An operator lifts a box of charged battery cells by a handle on this part, its upper wall. The full box weighs 90 N, and a jerk may double that. Measure from the box's centreline, its bottom edge and its rear face.

The side walls' inner faces are at ±131; their M3 screws come in 200 up, 25 and 60 from the rear. The rear wall is 8 thick, with M3 screws at ±70, 200 up. The handle has M5 threads at ±60, 41.5 from the rear, and stands on top. Four hinges for the front lid also lie on top, 205 up, with M3 screws at ±16, ±52, ±83 and ±119, 69 from the rear. The lid closes 75 from the rear. Cells may lie right up against the underside. Sixty a year.

The weight passes from the handle through this wall into the sides and the rear wall. I count on the sides alone and size it as a beam. It is an acetal bar, 262 × 67 × 10 mm. In a jerk each handle screw pulls 90 N, 71 mm from the side wall, which makes 6,390 N mm. Across the countersink 55.8 mm of width remains, so the stress is about 7 MPa, small for acetal.

Ten millimetres is also what the M3 threads in the ends and the rear edge need: they sit in mid-thickness with 3.5 mm on each side.

The handle's screws go in from below with countersunk heads, so nothing hangs into the cells, and the heads lie at the cells' mid-length, away from their ends. The hinge screws have threads straight through the wall. Acetal is milled from sheet, insulates, and holds these threads without inserts.

CAD program (build123d, mm):

```python
"""Cassette top."""

from build123d import *

ROOM = 67
BACK_T = 8
FACE_T = 5
ROOM_FRONT = BACK_T + ROOM
ROOM_MID = BACK_T + ROOM / 2
CASSETTE_W = 282
CASSETTE_H = 205
CASSETTE_T = 10
CASSETTE_TOP_SCREWS = (-70, 70)
CASSETTE_TIES = (25, 60)
LID_HINGES = (-101, -34, 34, 101)
LEAF_HOLE_X = 18
LEAF_HOLE_Y = 13
KNUCKLE_R = 2
BRIDGE_X = 60
PITCH = {3: 0.5, 4: 0.7, 5: 0.8, 6: 1, 8: 1.25, 10: 1.5, 12: 1.25}
CLEAR = {3: 3.4, 4: 4.5, 5: 5.5, 6: 6.6, 8: 9}
XP = (1, 0, 0)
YP = (0, 1, 0)
YN = (0, -1, 0)
ZP = (0, 0, 1)
ZN = (0, 0, -1)
DOWN_FROM = (Align.CENTER, Align.CENTER, Align.MAX)


def spot(origin, z=ZP, x=None):
    """A place whose z axis looks out of a face."""
    return Plane(origin, x_dir=x or (YP if z[0] else XP), z_dir=z).location


def level(z, points, way=ZP):
    return [spot((x, y, z), way) for x, y in points]


LID_PIN = (CASSETTE_H + KNUCKLE_R, ROOM_FRONT + FACE_T + KNUCKLE_R)


def block(x, y, z, mode=Mode.ADD):
    """A box between two values on each axis."""
    with Locations((sum(x) / 2, sum(y) / 2, sum(z) / 2)):
        Box(abs(x[1] - x[0]), abs(y[1] - y[0]), abs(z[1] - z[0]), mode=mode)


def drill(spots, d, depth):
    with Locations(*spots):
        Cylinder(d / 2, depth, align=DOWN_FROM, mode=Mode.SUBTRACT)


def cone(spots, d, across):
    """A 90 degree countersink or lead-in, from across at the face down to d."""
    with Locations(*spots):
        Cone(d / 2, across / 2, (across - d) / 2, align=DOWN_FROM, mode=Mode.SUBTRACT)


def tap(spots, m, depth):
    """A blind thread, with its core hole three pitches deeper."""
    drill(spots, m, depth)
    drill(spots, round(m - PITCH[m] + 0.01, 1), depth + 3 * PITCH[m])


def countersink(spots, m, depth):
    drill(spots, CLEAR[m], depth)
    cone(spots, CLEAR[m], 2.24 * m)  # ISO 10642


def leaf_screws():
    return [x + s * LEAF_HOLE_X for x in LID_HINGES for s in (-1, 1)]


x, low = CASSETTE_W / 2 - CASSETTE_T, CASSETTE_H - CASSETTE_T
with BuildPart() as top:
    block((-x, x), (low, CASSETTE_H), (BACK_T, ROOM_FRONT))
    tap(level(BACK_T, [(a, low + CASSETTE_T / 2) for a in CASSETTE_TOP_SCREWS], ZN), 3, 10)
    tap([spot((s * x, low + CASSETTE_T / 2, z), (s, 0, 0)) for s in (-1, 1) for z in CASSETTE_TIES], 3, 8)
    drill([spot((a, CASSETTE_H, LID_PIN[1] - LEAF_HOLE_Y), YP) for a in leaf_screws()], 3, CASSETTE_T)  # M3
    countersink([spot((s * BRIDGE_X, low, ROOM_MID), YN) for s in (-1, 1)], 5, CASSETTE_T)

result = top.part
```
